A small R134a chiller has no expansion valve; this part meters its refrigerant. The datum is the outlet mouth of the filter drier, which faces the rear; distances are in mm.
- With at least 500 W of cooling, liquid enters at about 14 bar absolute and leaves at about 4.5 bar. The highest pressure is 25 bar.
- After each stop the pressures must level out, because the compressor cannot start against a difference.
- Drier: the neck has a bore of 2.3 and is 10 long, then widens. The joint is brazed.
- Evaporator connector: bore 2.2, entered by 12. Its mouth is 18.1 to the right, 125 to the rear and 177.7 up, and it faces the front.
- The steel deck is 13.3 below; damping putty can be laid on it.
- The compressor's shell is 7 to the left, the cover 40 to the right.
- The compressor shakes the deck.
- Yearly need: 4,000.

A long, narrow tube drops the pressure by friction and has no moving part. It stays open when the compressor stops, so the pressures level out by themselves.

The neighbours ask for 2.2 mm outside diameter. With a 0.5 mm wall the bore is 1.2 mm, and I estimate that it needs a length of 1.5 m, to be tested. Soft copper can be wound by machine and brazed to the drier. At 25 bar it sees 2.5 x 1.2 / 1 = 3 MPa.

The direct way is far shorter than 1.5 m. The rest is wound into 7.25 turns of 27 mm radius, which take up 7.25 x 2π x 27 = 1,230 mm. The coil's axis runs from left to right. At 2.5 mm pitch it advances 18.1 mm, exactly the offset between drier and connector, and the last quarter turn points the tube upward. The coil's lowest part lies close above the deck, where putty can keep the turns from rattling.

The inlet reaches 14 mm into the drier, 4 mm past the neck, so that braze does not run into the bore.

The part in build123d (millimetres):

```python
"""Capillary, in the chiller's coordinates: x to the right, y to the rear, z up. The drier's outlet mouth is at (DRIER_X, DRIER_Y, DRIER_Z)."""

from build123d import *

PIPE_R = 12
DECK_Z = 114
COLUMN_X = 87.5
COIL_R = 15
COIL_PITCH = 20
COIL_TURNS = 13.25
COIL_Z = 40
COIL_END = 88
GLAND_X = COLUMN_X + COIL_R
GLAND_Z = COIL_Z + COIL_PITCH * COIL_TURNS
CAPILLARY_D, CAPILLARY_R, CAPILLARY_PITCH, CAPILLARY_TURNS = 2.2, 27, 2.5, 7.25
CAPILLARY_Y = 5
COUPLING_L = 30
SOCKET_L = 12
DRIER_D = 19
TIE_STRAP = (3.6, 1.2)
TIE_HEAD = (6.4, 8.8, 4.6)
DRIER_X, DRIER_Y = GLAND_X - CAPILLARY_PITCH * CAPILLARY_TURNS, -55  # its outlet
DRIER_Z = DECK_Z + (DRIER_D + TIE_STRAP[1] + TIE_HEAD[0]) / 2
PIPE_END, CAPILLARY_START, THIN_WALL = COIL_END - COUPLING_L + 2 * SOCKET_L, DRIER_Y - 14, 0.5


def tube(path, d, wall):
    with BuildPart() as body:
        with BuildSketch(Plane(path @ 0, z_dir=path % 0)):
            Circle(d / 2)
            Circle(d / 2 - wall, mode=Mode.SUBTRACT)
        sweep(path=path)
    return body.part


def winding(centre, radius, pitch, turns, left=False):
    """The turns of a coil about the z of centre, from its x; 12 degrees at each end are left for the blend into the legs."""
    with BuildLine() as line:
        whole = Helix(pitch, pitch * turns, radius, lefthand=left).edge()
    ease, count = 12 / 360 / turns, round(turns)
    marks = [ease + (1 - 2 * ease) * k / count for k in range(count + 1)]
    return [centre * whole.trim(a, b) for a, b in zip(marks, marks[1:])]


def blended(*runs):
    with BuildLine() as path:
        add(runs[0])
        for before, after in zip(runs, runs[1:]):
            Spline(before[-1] @ 1, after[0] @ 0, tangents=(before[-1] % 1, after[0] % 0))
            add(after)
    return path.wire()


riser = CAPILLARY_Y + CAPILLARY_R
with BuildLine() as inlet:
    Line((DRIER_X, CAPILLARY_START, DRIER_Z), (DRIER_X, CAPILLARY_Y - 2, DRIER_Z))
with BuildLine() as outlet:
    FilletPolyline((GLAND_X, riser, DRIER_Z + CAPILLARY_R + 2), (GLAND_X, riser, GLAND_Z), (GLAND_X, PIPE_END, GLAND_Z), radius=PIPE_R)
centre = Plane((DRIER_X, CAPILLARY_Y, DRIER_Z + CAPILLARY_R), (0, 0, -1), (1, 0, 0))
turns = winding(centre, CAPILLARY_R, CAPILLARY_PITCH, CAPILLARY_TURNS)

result = tube(blended(inlet.wire().order_edges(), turns, outlet.wire().order_edges()), CAPILLARY_D, THIN_WALL)
```
